This knob locks a cover onto a spinning centrifuge rotor with a twist of the hand, up to 1.5 Nm, and centres it at 12,700 rpm.

Radii are from the axis and heights from the bench. The rotor's hub is a 25.96 mm post with its top at z = 195. Three spiral grooves, 4.2 mm wide and about 2 mm deep, run down it at 120 degrees and end in pockets that hold a follower's centre at z = 189.3. Below z = 186 the post is plain. The cover is a 1 mm dish with a 32 mm hole; its top lies at z = 185, and it must be held from both sides. 

No spray may escape along the post. Hands may be gloved and wet. The knob goes through the autoclave at 121 °C. Make 4,000 a year.

A wet glove needs edges to turn, and the hub needs a true bore. Nine-sided 6061-T6 stock, 20 mm from axis to flat, gives the grip without milling, and turning does the rest. Three pressed-in 3 mm pins follow the grooves, and nine sides put each in the middle of a flat, where a drill starts square.

The 26 mm bore has 0.04 mm of play on the post, which centres the cover. Each pin reaches 1.1 mm into its groove and ends just under the flat outside.

Below the shoulder at z = 185, a 32.06 mm spigot presses into the cover. A circlip groove directly under the 1 mm sheet secures it from below.

An O-ring against spray sits at z = 179, on the plain part of the post. Its groove is 1.2 mm deep for a 1.5 mm ring, a squeeze of about a fifth. The spigot's wall is thinnest there, at 1.8 mm. Edges are tumbled before anodising, because the coat is thin on sharp corners.

CAD program (CadQuery, mm):

```python
"""Rotor lid knob."""

import math

import cadquery as cq

HUB_R = 13
LOCK_Z = 189
COVER = [(16, 185), (30, 185), (66, 195), (80.5, 195)]  # top face of the rotor lid
COVER_UNDER = COVER[0][1] - 1
COVER_KNOB, KNOB_FLATS = [(16.03, 176), (16.03, 185), (22, 185), (22, 199), (19.5, 199), (19.5, 204)], 40
KNOB_HOLLOW = [(17, 204), (17, 198), (HUB_R, 198), (HUB_R, COVER_KNOB[0][1])]
O_RING_Z, O_RING_GROOVE = 179, (28.4, 2)  # seals the knob on the hub

LOCK_PINS = [
    cq.Workplane("YZ", origin=(HUB_R - 1.1, 0, LOCK_Z + 0.3))
    .circle(1.5)
    .extrude(12)
    .rotate((0, 0, 0), (0, 0, 1), a)
    for a in (0, 120, 240)
]

knob = cq.Workplane("XZ").polyline(COVER_KNOB + KNOB_HOLLOW).close().revolve(360, (0, 0, 0), (0, 1, 0))

corner_r = KNOB_FLATS / 2 / math.cos(math.pi / 9)
corners = [
    (corner_r * math.cos(math.radians(a)), corner_r * math.sin(math.radians(a)))
    for a in range(20, 380, 40)
]
flats = cq.Workplane("XY", origin=(0, 0, COVER_KNOB[0][1])).polyline(corners).close().extrude(30)
knob = knob.intersect(flats)

o_ring_groove = (
    cq.Workplane("XY", origin=(0, 0, O_RING_Z - O_RING_GROOVE[1] / 2))
    .circle(O_RING_GROOVE[0] / 2)
    .extrude(O_RING_GROOVE[1])
)
knob = knob.cut(o_ring_groove)

for pin in LOCK_PINS:
    knob = knob.cut(pin)

# groove for the circlip
circlip_groove = (
    cq.Workplane("XY", origin=(0, 0, COVER_UNDER - 0.9))
    .circle(34 / 2)
    .circle(31 / 2)
    .extrude(0.9)
)
knob = knob.cut(circlip_groove)

result = knob
```
